A robot's shin has two thin side plates that are joined at the knee end and at the foot. Midway they need a tie so that they share load and don't spread, because the knee servo drives only one of them, with up to 2.7 N m. We need 2,400 ties a year.

Datum: the plates' outer edges, at the middle of the tie. There the plates' inner faces are 43.3 mm apart, and each closes in by 6° toward the foot. Each plate is 1.5 mm thick and has two 2.4 mm holes, 5.5 mm in from its outer edge: one 11.5 mm toward the knee, the other 9.4 mm toward the foot. M2 × 4 screws come through them from outside, and no one can hold nuts between the plates. Nothing limits the tie on the outer side. It is in plain sight.

With the screws coming from outside and no room for nuts, the tie itself must be tapped. I therefore take 2 mm 5052-H32: an M2 thread of 0.4 pitch gets five turns in it, and a 4 mm screw passes plate and flange with 0.5 mm to spare.

The form is a tapered plate with a flange down each side. The two bends converge by 6° a side, so the flanges lie flat on the plates; parallel flanges would touch at one end only and pull the plates crooked. The face stands 2.5 mm proud of the plates' edges. The bends take 4 mm of depth and the flat flanges another 8.5, so the threads, 8 mm below the face, sit well on the flat.

It is 34 mm long, which spans both holes with material beyond them. A chevron-shaped opening, 18 mm wide, is cut in the face.

The model, in build123d:

```python
"""Shin bridge: the tie between the shin's plates. Its origin is the middle of its outer face, 2.5 mm outside the plates' outer edges; x runs toward the foot, and z outward."""

from math import cos, radians, sin, tan
from build123d import *

SHEET, THICK_SHEET = 1.5, 2  # the shin's plates, and this tie, which is tapped
BEND_R = SHEET  # every bend has one thickness as its inner radius
M2 = 2
HORN_FACE, IDLER_FACE = 26, -25
FORK = HORN_FACE - IDLER_FACE
SHIN_HALF = 13.5
CROOK_AT = 44.5
CROOK = 30
TOE_IN = 6
CROOK_W = 2 * SHIN_HALF / cos(radians(CROOK))
BRIDGE_FROM, BRIDGE_L, BRIDGE_FLANGE, BRIDGE_SCREWS, BRIDGE_SCREW_IN, BRIDGE_PROUD = 19.5, 34, 8.5, (25, 46), 5.5, 2.5
CHEVRON_W, CHEVRON_H, CHEVRON_DIP = 18, 9, 5.5
ONWARD = (Align.MIN, Align.CENTER)


def folded(edge, angle, thick=SHEET):
    """The place of the panel beyond a bend at this edge; a positive angle folds toward +z."""
    centre = 2 * thick if angle > 0 else -thick
    return edge * Pos(0, 0, centre) * Rot(0, -angle, 0) * Pos(0, 0, -centre)


def bend(edge, width, angle, thick=SHEET):
    """Adds the bend to the part being built, and gives the place of the next panel."""
    with BuildSketch(Plane(edge * Plane.YZ.location)) as section:
        Rectangle(width, thick, align=(Align.CENTER, Align.MIN))
    hinge = Plane(edge * Pos(0, 0, 2 * thick if angle > 0 else -thick))
    revolve(section.sketch, Axis(hinge.origin, hinge.y_dir * (-1 if angle > 0 else 1)), abs(angle))
    return folded(edge, angle, thick)


def panel(place, sketch, thick=SHEET):
    extrude(place * sketch, thick, dir=Plane(place).z_dir)


def flange(length, width, holes=(), d=0, corner=2):
    """A flat that runs on from a bend, with round outer corners and holes."""
    with BuildSketch() as flat:
        Rectangle(length, width, align=ONWARD)
        if corner:
            fillet(flat.vertices().group_by(Axis.X)[-1], corner)
        if holes:
            with Locations(*holes):
                Circle(d / 2, mode=Mode.SUBTRACT)
    return flat.sketch


SHIN_SIDE = Plane((0, FORK / 2, 0), (1, 0, 0), (0, 1, 0)).location  # its y points to the shin's inner edge
TOE_EDGE = SHIN_SIDE * Pos(CROOK_AT, SHIN_HALF) * Rot(0, 0, CROOK) * Pos(0, -CROOK_W / 2)
TOE = folded(TOE_EDGE, -TOE_IN) * Pos(0, CROOK_W / 2)
LOWER_SHIN = Pos(CROOK_AT, 0, -SHIN_HALF) * Rot(0, CROOK, 0)


def calf_half(along):
    """Half the room between the shin's side plates, so far below the crook, the kink in the shin where they begin to close in."""
    return FORK / 2 - BEND_R * (1 - cos(radians(TOE_IN))) - (along - BEND_R * sin(radians(TOE_IN))) * tan(radians(TOE_IN))


BRIDGE_MID = BRIDGE_FROM + BRIDGE_L / 2
BRIDGE = LOWER_SHIN * Pos(BRIDGE_MID, 0, CROOK_W + BRIDGE_PROUD)
BRIDGE_HOLES = [(along, BRIDGE_SCREW_IN - CROOK_W) for along in BRIDGE_SCREWS]


def calf_screws(holes):
    """Places on the outside of both side plates, in the shin's coordinates; z points out."""
    near = [Plane(TOE * Pos(x, y, SHEET)) for x, y in holes]
    other = lambda v: (v.X, -v.Y, v.Z)
    return [p.location for p in near] + [Plane(other(p.origin), other(p.x_dir), other(p.z_dir)).location for p in near]


half, slope = calf_half(BRIDGE_MID) - 2 * THICK_SHEET / cos(radians(TOE_IN)), BRIDGE_L / 2 * tan(radians(TOE_IN))
width, face = BRIDGE_L / cos(radians(TOE_IN)), Pos(0, 0, -THICK_SHEET)
with BuildPart() as bridge:
    with BuildSketch(Plane(face)):
        Polygon((-BRIDGE_L / 2, -half - slope), (BRIDGE_L / 2, slope - half), (BRIDGE_L / 2, half - slope), (-BRIDGE_L / 2, half + slope), align=None)
        with Locations((-(CHEVRON_H + CHEVRON_DIP) / 2, 0)):
            Polygon((0, -CHEVRON_W / 2), (CHEVRON_H, -CHEVRON_W / 2), (CHEVRON_H + CHEVRON_DIP, 0), (CHEVRON_H, CHEVRON_W / 2), (0, CHEVRON_W / 2), (CHEVRON_DIP, 0),
                    align=None, mode=Mode.SUBTRACT)
    extrude(amount=THICK_SHEET)
    for side in (-1, 1):
        panel(bend(face * Pos(0, side * half) * Rot(0, 0, side * (90 - TOE_IN)), width, -90, THICK_SHEET), flange(BRIDGE_FLANGE, width), THICK_SHEET)
    with Locations(*[BRIDGE.inverse() * p for p in calf_screws(BRIDGE_HOLES)]):
        Hole(M2 / 2, SHEET + THICK_SHEET + 0.5)

result = bridge.part
```
